This housing is the middle of a subsea arm's wrist and holds two drives side by side, on axes 54 mm apart; 12 a year. Blocks of 90 × 140 mm with 10 mm bevels close its two ends, 170 mm apart, each with eight M6 screws, two 3 mm dowels and a 2 mm O-ring. From the rear face, the turning motor is 48 mm thick, lies from 22 to 162 mm, and has a 32 mm pilot and four M4 holes on a 40 mm circle. The grip drive's 51 mm housing enters 50 mm deep, has a 64 mm flange that lies on the rear face and presses on it with 7.6 kN as the jaw grips, and must not rotate; ahead of it a 50.3 mm carrier slides to the front. The jaw holds 40 kg, 393 mm beyond the rear face. Oil inside, sea outside; a camera or an anode may be added.

One block of 6061-T6, bored from its ends, keeps both drives parallel and needs few seals. The load gives 392 N × 0.393 m = 154 N m at the rear face, and the grip drive's thrust, 27 mm off the section's middle, adds 7.6 kN × 0.027 m = 205 N m. Both together are little for such a section, so the drives set the size.

The grip bore is 51 mm for the first 75 mm and 50.5 beyond, where the carrier slides. The motor's bore is 50 mm and ends on an 8 mm wall with the 32 mm pilot and four countersunk holes. Between the bores 3.5 mm remain.

At each end a single groove runs round both bores, so one O-ring seals them. The M6 threads lie outside it, 17 mm deep. A fifth dowel hole in the rear face, 29 mm beside the grip axis, keeps that drive's housing from rotating.

Between the end rims the outside is milled down to 78 × 132 mm, since only the rims need width for screws. That saves mass far out on the arm. Eight M5 holes in the rims' sides take accessories.

CAD program (CadQuery, mm):

```python
"""Wrist body. x runs forward from the wrist's hinge pin, behind this part, so the rear face is at x = 92; z is up from that pin."""

import math
import cadquery as cq

PITCH = {2.5: 0.45, 3: 0.5, 4: 0.7, 5: 0.8, 6: 1, 8: 1.25, 10: 1.5}
CLEAR = {2.5: 2.7, 3: 3.4, 4: 4.5, 5: 5.5, 6: 6.6, 8: 9, 10: 11}
SINK = 2.24  # ISO 10642 head over thread
EDGE = 0.5  # lead-in chamfers
FACE_DEPTH = 1.55
FACE_WIDTH = 2.7
JAW_AXIS, TURN_AXIS = -48, 6  # below and above the wrist pin
LONG_MOTOR = dict(pilot=32, circle=40)
MOTOR_BORE = 50
WRIST_W, WRIST_H, WRIST_BEVEL = 90, 140, 10
WRIST_MID = (JAW_AXIS + TURN_AXIS) / 2
WAIST = (78, 132, 14)  # width, height, bevel
BODY_FROM = 92
BODY_TO = 262
BODY_RIM = 30
WRIST_SCREWS = [(a * y, WRIST_MID + b * z) for y, z in ((38, 55), (27, 64)) for a in (-1, 1) for b in (-1, 1)]
WRIST_DOWELS, DOWEL = [(side * 32.5, WRIST_MID + side * 59.5) for side in (-1, 1)], (3, 10)
WRIST_GROOVE, ACCESSORY = 75.5, (16, 47.5)  # O-ring groove; tapped holes in the rims
TURN_FACE = 254
GRIP_DOWEL_Y = 29  # a dowel in the wrist body stands in the thrust housing's flange, and keeps the grip motor from turning
GRIP_SEAT = 51
GRIP_BORE = 50.5
GRIP_STEP = 167
X = cq.Vector(1, 0, 0)
Y = cq.Vector(0, 1, 0)


def facing(body, way, *points):
    """Places on a face of the body that looks that way, for holes."""
    plane = cq.Plane(points[0], normal=way)
    places = [plane.toLocalCoords(cq.Vector(*point)) for point in points]
    return body.copyWorkplane(cq.Workplane(plane)).pushPoints(places)


def seat(places, diameter, depth):
    """A bore that fits, with its lead-in."""
    return places.cskHole(diameter, diameter + 2 * EDGE, 90, depth)


def tapped(places, size, depth):
    """A thread to that depth, and its core hole three pitches deeper."""
    pitch = PITCH[size]
    return places.cboreHole(round(size - pitch + 0.01, 1), size, depth, depth + 3 * pitch)


def countersunk(places, size, depth):
    return places.cskHole(CLEAR[size], SINK * size, 90, depth)


def dowel_hole(places, diameter, depth):
    """Reamed to that depth, over its pilot hole."""
    return places.cboreHole(round(diameter - 0.2, 1), diameter, depth, depth + 2)


def recess(start, end, floor, deep, plane):
    """A flat that is sunk along x, with run-outs of 45 degrees."""
    rise = deep + 1
    return (
        cq.Workplane(plane)
        .polyline([(start, floor), (end, floor), (end + rise, floor + rise), (start - rise, floor + rise)])
        .close()
        .extrude(100, both=True)
    )


body = (
    cq.Workplane("YZ", origin=(BODY_FROM, 0, WRIST_MID))
    .rect(WRIST_W, WRIST_H)
    .extrude(BODY_TO - BODY_FROM)
    .edges("|X")
    .chamfer(WRIST_BEVEL)
)

corner, waist_corner = [((w + h) / 2 - c) / math.sqrt(2) for w, h, c in ((WRIST_W, WRIST_H, WRIST_BEVEL), WAIST)]
for k, (floor, out) in enumerate([(WAIST[0] / 2, WRIST_W / 2), (waist_corner, corner), (WAIST[1] / 2, WRIST_H / 2), (waist_corner, corner)] * 2):
    turn = math.radians(45 * k)
    plane = cq.Plane(origin=(0, 0, WRIST_MID), xDir=(1, 0, 0), normal=(0, -math.sin(turn), math.cos(turn)))
    body = body.cut(recess(BODY_FROM + BODY_RIM, BODY_TO - BODY_RIM, floor, out - floor, plane))

# bores
body = seat(facing(body, -X, (BODY_FROM, 0, JAW_AXIS)), GRIP_SEAT, GRIP_STEP - BODY_FROM)
body = seat(facing(body, X, (BODY_TO, 0, JAW_AXIS)), GRIP_BORE, BODY_TO - GRIP_STEP)
body = seat(facing(body, -X, (BODY_FROM, 0, TURN_AXIS)), MOTOR_BORE, TURN_FACE - BODY_FROM)
body = facing(body, -X, (BODY_FROM, 0, TURN_AXIS)).hole(LONG_MOTOR["pilot"], BODY_TO - BODY_FROM)

motor_screws = body.copyWorkplane(cq.Workplane("YZ", origin=(BODY_TO, 0, TURN_AXIS))).polarArray(LONG_MOTOR["circle"] / 2, 45, 360, 4)
body = countersunk(motor_screws, 4, BODY_TO - TURN_FACE)

for way, x, inward in ((-X, BODY_FROM, 1), (X, BODY_TO, -1)):
    outer, inner = WRIST_GROOVE + FACE_WIDTH, WRIST_GROOVE - FACE_WIDTH
    groove = (
        cq.Workplane("YZ", origin=(x, 0, WRIST_MID))
        .slot2D(TURN_AXIS - JAW_AXIS + outer, outer, 90)
        .slot2D(TURN_AXIS - JAW_AXIS + inner, inner, 90)
        .extrude(inward * FACE_DEPTH)
    )
    body = body.cut(groove)
    body = tapped(facing(body, way, *[(x, y, z) for y, z in WRIST_SCREWS]), 6, 17)
    body = dowel_hole(facing(body, way, *[(x, y, z) for y, z in WRIST_DOWELS]), DOWEL[0], DOWEL[1] / 2 + 1)

body = dowel_hole(facing(body, -X, (BODY_FROM, GRIP_DOWEL_Y, JAW_AXIS)), DOWEL[0], DOWEL[1] / 2 + 1)

for side in (-1, 1):  # for a camera or an anode
    places = [(x, side * WRIST_W / 2, WRIST_MID + z) for x in (BODY_FROM + ACCESSORY[0], BODY_TO - ACCESSORY[0]) for z in (-ACCESSORY[1], ACCESSORY[1])]
    body = tapped(facing(body, Y * side, *places), 5, 8)

result = body
```
